Body of a 1.5 kW router spindle: it holds the stator and both bearing seats in line and leads fan air past the stator (about 330 W of heat). Datum: rear face on the axis, z forward, y up.

- Stator: 66.08 outside, 72 long, rear end at z 70, shrunk in; M5 dog screw from above at z 139.5.
- Bearing seats: spigots 64 (rear, z 0) and 67 (front, z 197); each four M5 at x ±15, y ±35.
- Fan cover: two M4 in the rear face, y ±40.
- Router plate, below: six M6 at x ±15, z 38.5, 98.5, 158.5.
- Terminal box, on top: four M4 at x ±25.2, z 39 ±25.2; 14 lead hole at z 34; M4 earth screws at x 16, z 42 and x 12, z 54.
- Rating plate, on top: four 2 mm rivets, x ±23.2, z 151 ±38.5.

Air section at least 600 mm². Width limit 85. Cutting load 300 N. 4,000 a year.

The section is the same from end to end, so it is extruded in 6063-T6, sawn to 197 and then bored. At 4,000 a year the die pays, and it gives the air passages with no cores.

The section is 77 x 93. Four corner ducts give about 1,160 mm², with 2.5 mm between them and the 66 bore so that heat has a short way. The middle 42 mm of top and bottom stays solid for the M5 and M6 threads. The roof over the ducts is 8 thick because the box's M4 screws and the rivets land there; the floor needs only 3.5.

The bores step down toward the rear: 67, 66.5, 66, 64. The stator enters from the front, passes freely, grips over 68 mm and stops on the 1 mm step at z 70. Heating by 150 K opens the bore 0.23 mm, well over the 0.08 of interference. The grip starts 1.5 mm behind the dog screw, so the stator is keyed before it sticks.

CAD program (CadQuery, mm):

```python
"""Housing."""

import cadquery as cq

PITCH = {3: 0.5, 4: 0.7, 5: 0.8, 6: 1}  # ISO metric coarse
BREAK = 0.5  # chamfer on turned edges
WIDTH, HEIGHT, LENGTH, EDGE = 77, 93, 197, 2.5
BORE, REAR_BORE = 66, 64  # the step between them stops the stator
FREE_BORE, REGISTER, REGISTER_L = 66.5, 67, 7  # the stator passes clear of both; the nose sits in the register
DUCT_X, DUCT_WEB, DUCT_R = 21, 32, 1.8  # four corner ducts
DUCT_WALL, DUCT_ROOF, DUCT_FLOOR = 2.5, 8, 3.5
SEAT_SCREWS, TAP_DEPTH = [(x, y) for x in (-15, 15) for y in (-35, 35)], 12.5  # M5 in both ends
MOUNT_HOLES, MOUNT_DEPTH = [(x, LENGTH / 2 + z) for x in (-15, 15) for z in (-60, 0, 60)], 12  # M6 in the underside
LEAD_AT = (0, 34)
LEAD_D = 14
EARTH_AT, EARTH_DEPTH = [(16, 42), (12, 54)], 8  # one screw for the socket's earth lead, one for the box's bond
STACK_AT = 70
STACK = 72
LOCK_AT, FIT_END = STACK_AT + STACK - 2.5, STACK_AT + STACK - 4  # the keyway finds the dog before the core enters its fit
COVER_SCREWS = [(0, -40), (0, 40)]
BOX_AT = 39
BOX_SCREWS = [(x, y) for x in (-25.2, 25.2) for y in (-25.2, 25.2)]
PLATE_AT = 151
RIVETS = [(x, y) for x in (-23.2, 23.2) for y in (-38.5, 38.5)]
RIVET_HOLE = (1.95, 5)

# the drilled faces, each looking out of the housing
REAR = cq.Workplane(cq.Plane((0, 0, 0), (-1, 0, 0), (0, 0, -1)))
FRONT = cq.Workplane("XY", origin=(0, 0, LENGTH))
UNDERSIDE = cq.Workplane("XZ", origin=(0, -HEIGHT / 2, 0))
TOP = cq.Workplane("ZX", origin=(0, HEIGHT / 2, 0))


def turned(outline):
    """Revolves an outline of (diameter, z) about z."""
    return (
        cq.Workplane("XZ")
        .polyline([(d / 2, z) for d, z in outline])
        .close()
        .revolve(360, (0, 0), (0, 1))
    )


def drilled(body, face, points, d, depth):
    return body.copyWorkplane(face).pushPoints(points).hole(d, depth)


def tapped(body, face, points, d, depth):
    """Blind metric holes, drilled two pitches past the thread."""
    body = drilled(body, face, points, d, depth)
    return drilled(body, face, points, d - PITCH[d], depth + 2 * PITCH[d])


def on_top(points, station=0):
    """Places on the housing's top face, from (across, along)."""
    return [(station + z, x) for x, z in points]


def ducts():
    return (
        cq.Workplane("XY")
        .center(0, (DUCT_FLOOR - DUCT_ROOF) / 2)
        .rect(WIDTH - 2 * DUCT_WALL, HEIGHT - DUCT_ROOF - DUCT_FLOOR)
        .extrude(LENGTH)
        .cut(cq.Workplane("XY").rect(2 * DUCT_X, HEIGHT).extrude(LENGTH))
        .cut(cq.Workplane("XY").rect(WIDTH, DUCT_WEB).extrude(LENGTH))
        .cut(cq.Workplane("XY").circle(BORE / 2 + DUCT_WALL).extrude(LENGTH))
        .edges("|Z")
        .fillet(DUCT_R)
    )


def housing_bore():
    """The steps from the front face to the stator's stop."""
    return [(REGISTER + 2 * BREAK, LENGTH), (REGISTER, LENGTH - BREAK), (REGISTER, LENGTH - REGISTER_L), (FREE_BORE, LENGTH - REGISTER_L - 1),
            (FREE_BORE, FIT_END + 1), (BORE, FIT_END), (BORE, STACK_AT), (REAR_BORE, STACK_AT)]


housing = (
    cq.Workplane("XY")
    .rect(WIDTH, HEIGHT)
    .extrude(LENGTH)
    .edges("|Z")
    .chamfer(EDGE)
    .cut(ducts())
    .cut(turned([(0, LENGTH), *housing_bore(), (REAR_BORE, BREAK), (REAR_BORE + 2 * BREAK, 0), (0, 0)]))
)
for end in (REAR, FRONT):
    housing = tapped(housing, end, SEAT_SCREWS, 5, TAP_DEPTH)
housing = tapped(housing, REAR, COVER_SCREWS, 4, TAP_DEPTH)
housing = tapped(housing, UNDERSIDE, MOUNT_HOLES, 6, MOUNT_DEPTH)
housing = drilled(housing, TOP, on_top(BOX_SCREWS, BOX_AT), 4, DUCT_ROOF + 2)
housing = drilled(housing, TOP, on_top([(0, LOCK_AT)]), 5, HEIGHT / 4)
housing = drilled(housing, TOP, on_top([LEAD_AT]), LEAD_D, HEIGHT / 4)
housing = tapped(housing, TOP, on_top(EARTH_AT), 4, EARTH_DEPTH)
housing = drilled(housing, TOP, on_top(RIVETS, PLATE_AT), *RIVET_HOLE)

result = housing
```
